Red light-dot eyes sit in a recess of a white robot head behind a smoked visor, and this piece lines the recess so that the white doesn't glow through. From the neck's axis and the floor, the recess has an upright back wall 30 ahead, from 1443 to 1550 high, and a level floor at 1443; the visor's inside is about 84 either side at the floor, 91 at 1498 and 78 at the top, and reaches about 94 ahead. Nut heads of 7.5 mm stand on the wall at 1534 in the middle and at 1453, 62 either side, a cable comes through a 25 mm hole at 1470, the 8 mm magnets that hold the visor must find a seat 82 either side at 1498, and 0.6 mm foam tape bonds the lining to the wall. The only load is the magnets' pull as the visor comes off; 100 a year.

Someone standing looks through the visor at the back wall and the floor of the recess, so the lining covers these two as one sheet with one bend. The recess's ceiling stays white, which a seated guest may notice. Black 1 mm ABS blocks the light and needs no paint. It is laser cut flat and bent along a hot wire.

The upright part follows the visor with 2 to 4 mm to spare: 80 either side at the bend, 89 at its widest and 75 at the top. At 89 it is wide enough to back the whole of each magnet, and tape behind both takes their pull straight to the wall. The floor part is an arc that comes 91 ahead, or 91.6 on the tape, about 2.4 mm short of the visor, so the visor can be pulled off and put back without catching.

Three 9 mm holes clear the nut heads and let the sheet lie flat on its tape. A 25 mm hole matches the one for the cable.

CAD program (CadQuery, mm):

```python
"""Light shield, drawn with its back on the wall; its foam tape sets it 0.6 further ahead."""

import math
import cadquery as cq

RIVET_NUT = {3: (7.5, 10), 4: (6.9, 10), 5: (10, 12), 6: (13, 14)}  # head diameter, length under the head
LOOM_HOLE = 25
VISOR_Z = (1443, 1550)
VISOR_Y = -30
EYE_BOARD_Z = 1494
EYE_BOARD_HOLES = ((0, 40), (-62, -41), (62, -41))
EYE_POSTS = [(x, EYE_BOARD_Z + z) for x, z in EYE_BOARD_HOLES]
EYE_LEAD_Z = 1470
SHIELD_T, SHIELD_SILL, SHIELD_SIDE = 1, (80, -91), ((89, 1495), (75, 1549))  # black lining of the recess

t, low = SHIELD_T, VISOR_Z[0]
bend_y, bend_z = VISOR_Y - 2 * t, low + 2 * t
half, nose = SHIELD_SILL
(side_x, side_z), (top_x, top_z) = SHIELD_SIDE
diagonal = math.sqrt(0.5)

# quarter bend between sill and back, inside radius t
bend = (
    cq.Workplane("YZ")
    .moveTo(bend_y, low)
    .threePointArc((bend_y + 2 * t * diagonal, bend_z - 2 * t * diagonal), (VISOR_Y, bend_z))
    .lineTo(VISOR_Y - t, bend_z)
    .threePointArc((bend_y + t * diagonal, bend_z - t * diagonal), (bend_y, low + t))
    .close()
    .extrude(half, both=True)
)

sill = (
    cq.Workplane("XY", origin=(0, 0, low))
    .moveTo(-half, bend_y)
    .threePointArc((0, nose), (half, bend_y))
    .close()
    .extrude(t)
)

back = (
    cq.Workplane("XZ", origin=(0, VISOR_Y, 0))
    .moveTo(half, bend_z)
    .threePointArc((side_x, side_z), (top_x, top_z))
    .lineTo(-top_x, top_z)
    .threePointArc((-side_x, side_z), (-half, bend_z))
    .close()
    .pushPoints(EYE_POSTS)
    .circle((RIVET_NUT[3][0] + 1.5) / 2)
    .pushPoints([(0, EYE_LEAD_Z)])
    .circle(LOOM_HOLE / 2)
    .extrude(t)
)

result = bend.union(sill).union(back)
```
